In a drone's outrunner motor this shaft carries the rotor and passes the propeller's pull to the bearings. Heights count upward from the motor's mounting face. Two bearings of 8 mm bore sit at 0 to 6 and 16 to 22 mm, with a loose spacer between their inner rings. The rotor's hub, bored 7.98 mm, fills 22 to 31 mm. Above it the propeller has an 11 mm bore that needs centring. From below, a 3 mm cap with an M4 × 10 screw must draw up against the lower inner ring. Thrust is 52 N upward at 4,500 rpm. The propeller is bolted to the rotor's hub, so its torque bypasses the shaft. The motor is open to damp air. Yearly need: 900.

Strength isn't the issue: 52 N on the 38 mm² left round the thread is 1.4 MPa. Fit, wear and rust are, so I choose 420 stainless, turned, hardened to 50 HRC and ground.

The journal is 8.006 mm over its whole length, so the inner rings can't creep and the rotor's 7.98 mm bore is a press fit. A head 10.96 mm across and 2 mm high sits on top of the rotor's hub. It holds the rotor against thrust even if the press fit loosens, and it centres the propeller's 11 mm bore.

The lower end stops 0.3 mm above the mounting face. Without that gap the cap would seat on the shaft and leave the bearing rings loose. The M4 thread is 9 mm deep, and the screw uses 10 − 3 − 0.3 = 6.7 mm of it.

CAD program (OpenSCAD, mm):

```openscad
// Motor shaft. Its head holds the bell against the thrust and centres the propeller.

$fn = 96;

PITCH = 0.7;  // M4
TAP_RUNOUT = 2.5;
MOTOR_THREAD = 9;
LEAD_IN = 0.5;
SHAFT_D = 8;
RACE_D = 11;
BELL_TOP = 31;
SHAFT_HEAD_H = 2;
SHAFT_END = 0.3;
eps = 0.01;

JOURNAL_R = SHAFT_D / 2 + 0.003;  // k5
HEAD_R = RACE_D / 2 - 0.02;

// Half section (r, z)
SHAFT = [
    [JOURNAL_R - LEAD_IN, SHAFT_END],
    [JOURNAL_R, SHAFT_END + LEAD_IN],
    [JOURNAL_R, BELL_TOP],
    [HEAD_R, BELL_TOP],
    [HEAD_R, BELL_TOP + SHAFT_HEAD_H - LEAD_IN],
    [HEAD_R - LEAD_IN, BELL_TOP + SHAFT_HEAD_H]
];

// A blind thread with its tap-drill run-out, going up from z = 0.
module tapped(d, depth, runout) {
    translate([0, 0, -eps]) {
        cylinder(d = d, h = depth + eps);
        cylinder(d = d - PITCH, h = depth + runout + eps);
    }
}

difference() {
    rotate_extrude()
        polygon(concat([[0, SHAFT_END]], SHAFT, [[0, BELL_TOP + SHAFT_HEAD_H]]));
    translate([0, 0, SHAFT_END])
        tapped(4, MOTOR_THREAD, TAP_RUNOUT);
}
```
